A laboratory centrifuge is set with nine keys under a wipeable front skin. This is the skin. Positions are across and up the panel, in mm, from its datum point.
- Panel recess: 0.25 deep, 259 wide, straight top edge at 66.5, lower edge curving from 6 at the sides to −48 in the middle, corner radius 10.5.
- Buttons: six from (−80, −4) at 25.8 pitch, three at (82, −4/17.3/38.6). Each is 6.8 across, level with the panel's face, and clicks within 0.3 of travel.
- Round each button the recess is 0.5 deeper over 23 x 15.
- Display: view 150 x 24.5 at (−14, 27), behind a clear pane of 156 x 30.5.
- Lamps: 3 mm LEDs at (82, 6.6/28), behind clear panes of 10 x 7.
- The switches take 2.6 N; a key should need about 5 N.
- Wiped daily with 70% ethanol.
- 1,500 a year.

The skin must flex at the keys, lie flush elsewhere and stand ethanol. Polyester film of 0.25 mm does this and fills the recess.

The buttons end level with the panel's face, 0.25 mm above the recess floor, so a flat film would hold them down by 0.25 of their 0.3 mm travel. I emboss each key by 0.4 mm. Its underside then clears the button by 0.15 mm, and the finger can feel where the key is. The raised tops are 13 mm across, with sloped edges that form easily. The film is embossed hot over a tool, then its outline and openings are cut with a steel-rule die, as a router would tear film this thin.

The outline is 0.5 mm smaller than the recess all round, so it drops in without buckling. Display and lamps get openings of 150 x 24.5 mm and 3.2 mm. The panes are stuck behind them and seal them; round the display they overlap by 3 mm.

The key force is to be tested.

CAD program (CadQuery, mm):

```python
"""Keypad film."""

import cadquery as cq

FILM_HALF, FILM_TOP, FILM_CORNER, FILM_LOW, FILM_T = 129, 66, 6, -47.5, 0.254
WINDOW_AT = (-14, 27)
WINDOW_W = 150
WINDOW_H = 24.5
KEYS = [(-80 + 25.8 * k, -4) for k in range(6)] + [(82, -4 + 21.3 * k) for k in range(3)]
LAMPS, LAMP_HOLE = [(82, 6.6), (82, 28)], 3.2
KEY_D = 13
KEY_RISE = 0.4


def key_bosses(z):
    cone = cq.Solid.makeCone(KEY_D / 2 + KEY_RISE, KEY_D / 2, KEY_RISE)
    return (
        cq.Workplane("XY", origin=(0, 0, z))
        .pushPoints(KEYS)
        .eachpoint(lambda loc: cone.moved(loc), True)
    )


def film_blank():
    window = (
        cq.Workplane("XY")
        .center(*WINDOW_AT)
        .rect(WINDOW_W, WINDOW_H)
        .extrude(FILM_T)
        .edges("|Z")
        .fillet(1)
    )
    lamps = cq.Workplane("XY").pushPoints(LAMPS).circle(LAMP_HOLE / 2).extrude(FILM_T)
    return (
        cq.Workplane("XY")
        .moveTo(-FILM_HALF, FILM_CORNER)
        .threePointArc((0, FILM_LOW), (FILM_HALF, FILM_CORNER))
        .lineTo(FILM_HALF, FILM_TOP)
        .lineTo(-FILM_HALF, FILM_TOP)
        .close()
        .extrude(FILM_T)
        .edges("|Z")
        .fillet(10)
        .cut(window)
        .cut(lamps)
    )


result = film_blank().union(key_bosses(FILM_T)).cut(key_bosses(0))
```
